Near the inlet of a turbomolecular pump, fixed vanes between two spinning blade rows turn the gas back toward the next row; here the flow of nitrogen matters more than compression. The rotor is one piece and already in place, so the stator has to come in from the sides as two equal halves, and this part is one half. Heights count from the underside of its outer rim, which is clamped between flat rings of 181.6 mm bore within a 187 mm recess: the blades below end at −1 mm, those above begin at 9.5 mm, and the hub between them is 52 mm across. The rotor turns anticlockwise seen from above at 36,000 rpm, with blades that rise in that direction, in clean high vacuum baked at 100 °C; two stages a pump make 1,600 halves a year.

I make each half from one 0.76 mm sheet of 5052-H32. A laser slits 22 vanes, and a forming tool folds them up by 50°, rising against the rotor's direction. This grade takes a bend radius equal to its thickness, and one sheet has no joints to trap gas.

The steep angle keeps the passages open for flow. The number of vanes sets their width, and so their height: 22 stand 8.1 mm high and leave 1.4 mm to the blades above. With 20 they would be wider and leave only 0.5 mm.

The inner rim has a 54 mm bore, 1 mm clear of the hub. The outer rim is 186.6 mm across, and the vanes end 1.3 mm inside the clamping rings. The spokes between the vanes are only 1 mm wide, to block little gas, but widen to 5 mm at the outer rim, where they carry the load. A sudden inrush of air can still bend them.

The part in CadQuery (millimetres):

```python
"""Upper stator."""

from math import radians, tan
import cadquery as cq

STATOR_T = 0.76
BLADES, ANGLE, ROOT, NECK = 22, 50, 60, 5
INNER_RIM, SPOKE, GUSSET, SPLIT_MARGIN, BEND_R, BEND_K, VANE_TIP, VANE_RELIEF = 3, 1, 10, 2, STATOR_T, 0.38, 89.5, 0.8
STATOR_D = 186.6


def ring(bore, outside, z0, z1):
    return cq.Workplane("XZ").moveTo(bore / 2, z0).rect((outside - bore) / 2, z1 - z0, centered=False)


def vane_outline(relief=0):
    """A vane in the flat, from one end of its fold round to the other; with the reliefs at its ends, its window."""
    slope, root, knee = tan(radians(180 - 2 * SPLIT_MARGIN) / BLADES), ROOT / 2, VANE_TIP - GUSSET
    return [(root - relief, 0), (root - relief, SPOKE - root * slope), (knee, SPOKE - knee * slope),
            (VANE_TIP + relief, NECK - VANE_TIP * slope), (VANE_TIP + relief, 0)]


vane_angles = [SPLIT_MARGIN + k * (180 - 2 * SPLIT_MARGIN) / BLADES for k in range(1, BLADES + 1)]
fold_z, allowance = STATOR_T + BEND_R, radians(ANGLE) * (BEND_R + BEND_K * STATOR_T)

flat = (
    cq.Workplane("XY")
    .polyline([(x, min(y + allowance, 0)) for x, y in vane_outline()])
    .close()
    .extrude(STATOR_T)
)
vane = (
    ring(ROOT, 2 * VANE_TIP, 0, STATOR_T)
    .revolve(ANGLE, (0, fold_z), (-1, fold_z))
    .union(flat.rotate((0, 0, fold_z), (-1, 0, fold_z), ANGLE))
)
window = cq.Workplane("XY").polyline(vane_outline(VANE_RELIEF)).close().extrude(STATOR_T)

half = ring(ROOT - 2 * INNER_RIM, STATOR_D, 0, STATOR_T).revolve(180, (0, 0), (0, 1))
for angle in vane_angles:
    half = half.cut(window.rotate((0, 0, 0), (0, 0, 1), angle))
for angle in vane_angles:
    half = half.union(vane.rotate((0, 0, 0), (0, 0, 1), angle))

result = half
```
